In a small robot arm, a rod keeps the gripper level. Its lower end needs a fixed pivot, which is your part. That pivot is the datum: u outward, h up, in mm.

The pivot's flanged ball bearing is 5 × 10 × 4, with a 0.8 flange. The rod pulls with up to 50 N, anywhere from 14 degrees below level to upright. It moves beside the bearing's plain end, and must not rub.

A fixed upright face offers M3 threads at u -9.4, h -47.9, -41.4 and -19.4. It is in one plane with your side toward the rod.

The same part stops the arm when it stands upright. A 5 mm round bar then comes down to u -19.9, h 8.3, and presses with up to 90 N. We build 300 arms a year.

Pivot, screws and stop all lie in one plane, so a flat plate does both jobs. It is laser-cut from 6061-T6, and only the bearing's seat is reamed, to 9.99 mm for a press fit.

Behind its flange the bearing is 3.2 mm wide. A 3.04 mm plate leaves it 0.16 mm proud, so the rod is clamped against the bearing, over a shim, and stays off the plate.

An upright 10 mm wide carries the lower screws and widens toward the eye. A level pull of 50 N, 19.4 mm above the top screw, bends it with about 9 N/mm².

The stop is a horn with its top at h 5.8, under the bar, and its tip 3.5 mm beyond the bar's centre. It is 7.5 mm deep where it leaves the upright: 90 × 5.5 / 28.5 = 17 N/mm². A 3 mm radius fills that corner.

CAD program (OpenSCAD, mm):

```openscad
// Rod anchor. Holds the rear level rod's lower end; its origin is that pivot. A spacer of the upper arm lands on its horn when that stands upright.

$fn = 96;
eps = 0.01;

function polar(radius, angle, centre = [0, 0]) = centre + radius * [cos(angle), sin(angle)];

function on_link(origin, angle, spot) = polar(spot[1], angle + 90, polar(spot[0], angle, origin));

M3_CLEAR = 3.4;
LEAD_IN = 0.3;  // chamfer of bores and shafts
PRESS = 0.01;   // interference of a bearing in its N7 seat
DECK_T = 2.66;
LOWER_TOP = 43.6;
PILLAR_L = 87;
UPPER_UNDER = LOWER_TOP + PILLAR_L;
UPPER_TOP = UPPER_UNDER + DECK_T;
SHOULDER_RANGE = [-14, 90];
YAW_SEAT = 6;
YAW_WIDTH = 12;
FLOOR_Z = UPPER_TOP + YAW_SEAT + YAW_WIDTH;
FLOOR_LAND = 0.5;
FLOOR_T = 5;
FLOOR_TOP = FLOOR_Z + FLOOR_LAND + FLOOR_T;
SHOULDER = [59, 229.5];
WEB_U = 28.5;
PLATE_T = 3.04;
LEVEL_L = 31;
REAR_ANGLE = 133;
UPPER_SPACERS = [[108, 41], [67.5, 41], [31, 41], [115, 3], [71.5, -2.5], [29.5, -4]];
SPACER_D = 5;
EYE_R = 7.5;
PIVOT_OD = 10;
PIVOT_SEAT = PIVOT_OD - PRESS;
ANCHOR_SCREWS = [47.5, 54, 76];  // heights of the fixed face's three M3 threads over FLOOR_TOP
ANCHOR_PIN = polar(LEVEL_L, REAR_ANGLE, SHOULDER);
ANCHOR_HORN = [3.5, 5.5];  // the horn reaches so far past the centre of the spacer that lands on it, and is so deep at its tip

function unit(v) = v / norm(v);

// Points of the arc that rounds corner p between its neighbours, for counterclockwise outlines.
function rounded(before, p, after, radius) =
    let (
        a = unit(before - p),
        b = unit(after - p),
        half = acos(a * b) / 2,
        inward = unit(a + b),
        centre = p + inward * radius / sin(half),
        middle = atan2(-inward[1], -inward[0]),
        turn = -sign(cross(a, b)) * (90 - half),
        steps = ceil($fn * (180 - 2 * half) / 360)
    )
    [for (i = [0:steps]) polar(radius, middle + turn * (2 * i / steps - 1), centre)];

// A face through [x, y] corners; a third number rounds that corner.
module outline(corners) {
    n = len(corners);
    xy = [for (c = corners) [c[0], c[1]]];
    polygon([
        for (i = [0:n - 1])
            each len(corners[i]) > 2
                ? rounded(xy[(i + n - 1) % n], xy[i], xy[(i + 1) % n], corners[i][2])
                : [xy[i]]
    ]);
}

module pierce(spots, diameter) {
    for (spot = spots)
        translate(spot) circle(d = diameter);
}

// Chamfers the mouth of a bore that runs up from z = 0.
module lead_in(diameter) {
    translate([0, 0, -eps])
        cylinder(r1 = diameter / 2 + LEAD_IN + eps, r2 = diameter / 2 - LEAD_IN, h = 2 * LEAD_IN + eps);
}

screws = [for (z = ANCHOR_SCREWS) [WEB_U - ANCHOR_PIN[0], FLOOR_TOP + z - ANCHOR_PIN[1]]];
x = screws[0][0];
low = screws[0][1];
spacer = on_link(polar(-LEVEL_L, REAR_ANGLE), SHOULDER_RANGE[1], UPPER_SPACERS[2]);
tip = spacer[0] - ANCHOR_HORN[0];
top = spacer[1] - SPACER_D / 2;
horn = [
    [0, top],
    [tip, top, 1],
    [tip, top - ANCHOR_HORN[1], 2],
    [x - 5, top - ANCHOR_HORN[1] - 2, 3]
];

module anchor() {
    difference() {
        linear_extrude(PLATE_T)
            difference() {
                union() {
                    outline(concat([
                        [x - 5, low - 3.8, 2],
                        [x + 5, low - 3.8, 2],
                        [x + 5, low + 12, 10],
                        polar(EYE_R, -20),
                        [0, 0]
                    ], horn));
                    circle(EYE_R);
                }
                pierce([[0, 0]], PIVOT_SEAT);
                pierce(screws, M3_CLEAR);
            }
        lead_in(PIVOT_SEAT);
    }
}

anchor();
```
